Each wheel of a 350 kg electric vehicle is bolted to a piece that also carries the brake disc and takes the shaft's torque. One design must suit all four corners.

Distances are from the outer face of the wheel bearing, outward along the shaft.

- Bearing: this part bears on its inner ring, bore 25, with a contact face no more than 33 across.
- Shaft: 20 mm, with a 6 × 6 × 28 parallel key centred at 34. A nut with a 30 mm washer clamps at 59.
- Brake disc: 3.8 thick, between 20 and 23.8; bore 32.3; four M6 screws on a 48 circle, from inboard.
- Brake caliper: stands still astride the disc, from 54 off the axis outward, and reaches out to 37.8.
- Wheel: seats at 54; centre hole 56.1; four M10 bolts on a 100 circle, reaching 12 mm in.
- Torque through the key: 96 N m, the most that the parking brake can hold.
- Spray and salt.
- 1,200 a year.

Everything here sits round one axis, so I turn it from a billet, and only keyway and holes need other work.

From the bearing outward the steps follow the neighbours. A 32 mm nose passes through the brake disc to the bearing. A 62 mm boss gives the disc its face at 23.8. A flange of 124, 14 thick, takes the wheel at 54, and a 56 mm spigot centres it. The flange's back, at 40, turns 2.2 mm clear of the caliper. The spigot ends at 59, where the nut clamps the whole stack.

The key decides the alloy. 96 N m on a 10 mm radius is 9,600 N, on 22 mm of straight key standing 2.5 mm into the hub: 175 MPa. I want a wide margin there, since the load reverses, so it is 7075-T6, anodised against salt.

The wheel bolts' threads run through the full 14 mm. Between them four 22 mm holes lighten the flange, and 5 mm of rim is left outside each. The M6 threads are 14 deep, in the boss.

The part in CadQuery (millimetres):

```python
"""Hub."""

import math
import cadquery as cq

PITCH = {3: 0.5, 4: 0.7, 5: 0.8, 6: 1, 8: 1.25, 10: 1.5, 12: 1.75, 16: 2}
BEARING_X = 338
DISC_X = 358
DISC_T = 3.8
DISC_PCD = 48
HUB_FACE_X, HUB_D, HUB_T, HUB_BOSS, HUB_NOSE, HUB_SPIGOT, HUB_END_X = 392, 124, 14, 62, 32, 56, 397
HUB_WINDOW, HUB_WINDOW_PCD = 22, 92
WHEEL_PCD = 100
SHAFT_D = 20
KEY_6 = (6, 28, 3.5, 2.8)


def tan(degrees):
    return math.tan(math.radians(degrees))


def tap_drill(d):
    return round(d - PITCH[d] + 0.01, 1)


def tap(d, depth):
    """Blind tapped holes: the thread, and the tap drill three pitches deeper, with its point."""
    core, deep = tap_drill(d), depth + 3 * PITCH[d]
    return (
        cq.Workplane("XZ")
        .polyline([(0, 0), (d / 2, 0), (d / 2, depth), (core / 2, depth), (core / 2, deep), (0, deep + core / 2 / tan(70))])
        .close()
        .revolve(360, (0, 0), (0, 1))
    )


disc_face, face, end = (x - BEARING_X for x in (DISC_X + DISC_T, HUB_FACE_X, HUB_END_X))
bore = SHAFT_D / 2 + 0.01

hub = (
    cq.Workplane("XZ")
    .polyline([
        (bore, 0.5), (bore + 0.5, 0),
        (HUB_NOSE / 2 - 0.5, 0), (HUB_NOSE / 2, 0.5),
        (HUB_NOSE / 2, disc_face),
        (HUB_BOSS / 2 - 0.5, disc_face), (HUB_BOSS / 2, disc_face + 0.5),
        (HUB_BOSS / 2, face - HUB_T),
        (HUB_D / 2 - 1, face - HUB_T), (HUB_D / 2, face - HUB_T + 1),
        (HUB_D / 2, face - 1), (HUB_D / 2 - 1, face),
        (HUB_SPIGOT / 2, face),
        (HUB_SPIGOT / 2, end - 1), (HUB_SPIGOT / 2 - 1, end),
        (bore + 0.5, end), (bore, end - 0.5),
    ])
    .close()
    .revolve(360, (0, 0), (0, 1))
)

keyway = cq.Workplane("XY").box(bore + KEY_6[3], KEY_6[0], end, centered=(False, True, False))
hub = hub.cut(keyway)

flange = cq.Workplane("XY", origin=(0, 0, face))
hub = (
    hub.copyWorkplane(flange)
    .polarArray(WHEEL_PCD / 2, 45, 360, 4)
    .circle(10 / 2)
    .cutBlind(-HUB_T)
    .copyWorkplane(flange)
    .polarArray(HUB_WINDOW_PCD / 2, 0, 360, 4)
    .circle(HUB_WINDOW / 2)
    .cutBlind(-HUB_T)
)

disc_tap = tap(6, 14).translate((DISC_PCD / 2, 0, disc_face))
for angle in (45, 135, 225, 315):
    hub = hub.cut(disc_tap.rotate((0, 0, 0), (0, 0, 1), angle))

result = hub
```
